This bracket joins the lever of a hand press to its steel cup and stops the lever when it is open. Datum: the cup's axis and base plane, with the hinge side at -x.

- Carry a 5 mm hinge pin at x = -80, z = 85.5, square to the cup's middle plane.
- Weld to a curved plate of 50 mm outside radius, 26 mm wide, z 65.5 to 94.5.
- Fit between the lever's two eyes, whose inner faces are 15.2 mm apart.
- Pass under a cover that slides on toward the cup. Its inside runs 5.5 mm above the pin's axis and rises 1.5° toward the cup.
- Give the open lever's flat nose a face to lie on, 7.8 mm from the pin's axis on its underside and sloping down 42° toward the cup.
- Bear 368 N upward at the pin.
- Dishwasher use; 100,000 needed yearly.

One bent channel does both jobs: its two ears hold the pin and its web is the stop. It is 304 strip, 2.5 mm thick, made in a progressive die with an inner bend radius of one thickness.

The channel is 14.8 mm wide, which leaves 0.2 mm to each of the lever's eyes. Each ear takes 184 N on 5 × 2.5 mm of pin, about 15 MPa. The ears are rounded at 5.3 mm about the pin, to pass under the cover, and grow to about 24 mm tall at the plate. There the moment is greatest: 368 N × 30 mm = 11 N m. Their ends are cut straight and square: the inner edges touch the plate, and the outer edges stand 0.3 mm off its curve, a gap that the weld must bridge.

The web is 12 mm long and lies at the 42° slope, so the lever's nose meets it flat. The pin holes are 5.15 mm, for free turning.

The model, in FreeCAD:

```python
"""Hinge bracket, drawn lying on its web.

The origin is in the plane of the web's underside, 7.8 mm straight below the pin's axis; x runs along the web toward the cup.
In place the bracket is turned 42° about y, so that x slopes down toward the cup, and its origin is at x = -85.2, z = 79.7 from the cup's datum.
"""

import FreeCAD as App
import Part
from FreeCAD import Vector
from math import cos, radians, sin, sqrt, tan

CUP_R = 47.5
HINGE = (-80, 85.5)
PIN_HOLE = 5.15
SIDE_PLAY = 0.2
EYE_Y = (7.6, 10.9)
SADDLE_T = 2.5
SADDLE_R = CUP_R + SADDLE_T
LUG_R = 7.5
LUG_WALL = 2
LUG_RISE, LUG_FALL = 1.5, 42
BRACKET_T, BRACKET_HALF, BRACKET_ROOT_Z = 2.5, EYE_Y[0] - SIDE_PLAY, 67.5
STOP_R, STOP_WEB = LUG_R + 0.3, (6, 18)  # the open lever's nose lies flat on the bracket's web
STOP_FACE = (
    App.Placement(Vector(HINGE[0], 0, HINGE[1]), App.Rotation(Vector(0, 1, 0), LUG_FALL))
    * App.Placement(Vector(0, 0, -STOP_R), App.Rotation())
)


def polar(centre, r, angle):
    return centre[0] + r * cos(radians(angle)), centre[1] + r * sin(radians(angle))


def seen_from(face, x, z):
    """A point of the side view, along a channel's web and up from it."""
    point = face.inverse().multVec(Vector(x, 0, z))
    return point.x, point.z


def bend_end(t):
    """How far up a flange its bend reaches."""
    return 2 * t


def edge_at(shape, point):
    """The edge whose middle is nearest to a point."""
    return min(shape.Edges, key=lambda edge: edge.CenterOfMass.distanceToPoint(point))


def rounded_block(web, half, bottom, top, r):
    """A block along x, its two lower edges rounded."""
    block = Part.makeBox(web[1] - web[0], 2 * half, top - bottom, Vector(web[0], -half, bottom))
    middle = (web[0] + web[1]) / 2
    return block.makeFillet(r, [edge_at(block, Vector(middle, y, bottom)) for y in (-half, half)])


def channel(side, web, half, t):
    """A bent channel along x, open upward. side: the corners of a flange; web: from and to."""
    corners = [Vector(x, half, z) for x, z, r in side]
    flange = Part.Face(Part.makePolygon(corners + corners[:1])).extrude(Vector(0, -t, 0))
    for x, z, r in side:
        if r:
            flange = flange.makeFillet(r, [edge_at(flange, Vector(x, half - t / 2, z))])

    top = bend_end(t) + 0.5
    bend = rounded_block(web, half, 0, top, 2 * t).cut(rounded_block(web, half - t, t, top, t))
    other_flange = flange.mirror(Vector(0, 0, 0), Vector(0, 1, 0))
    return bend.multiFuse([flange, other_flange]).removeSplitter()


def pin_hole(at, d=PIN_HOLE):
    return Part.makeCylinder(d / 2, 40, Vector(at[0], -20, at[1]), Vector(0, 1, 0))


def lug_nose(r):
    """Where the cover's top and underside would meet, round a nose of radius r."""
    return polar(HINGE, r / sin(radians(LUG_RISE + LUG_FALL) / 2), 180 + (LUG_RISE - LUG_FALL) / 2)


def hinge_bracket_side():
    """An ear that reaches from the pin to the curved plate."""
    r, root = LUG_R - LUG_WALL - SIDE_PLAY, bend_end(BRACKET_T)
    nose, x = lug_nose(r), -sqrt(SADDLE_R ** 2 - (BRACKET_HALF - BRACKET_T) ** 2)
    top = nose[1] + (x - nose[0]) * tan(radians(LUG_RISE))
    return [(STOP_WEB[1], root, 0), (*seen_from(STOP_FACE, x, BRACKET_ROOT_Z), 0), (*seen_from(STOP_FACE, x, top), 0),
            (*seen_from(STOP_FACE, *nose), r), (2, STOP_R - r, 4), (STOP_WEB[0] - 1.5, root, 2)]


bracket = channel(hinge_bracket_side(), STOP_WEB, BRACKET_HALF, BRACKET_T).cut(pin_hole((0, STOP_R)))

result = bracket
Part.show(result)
```
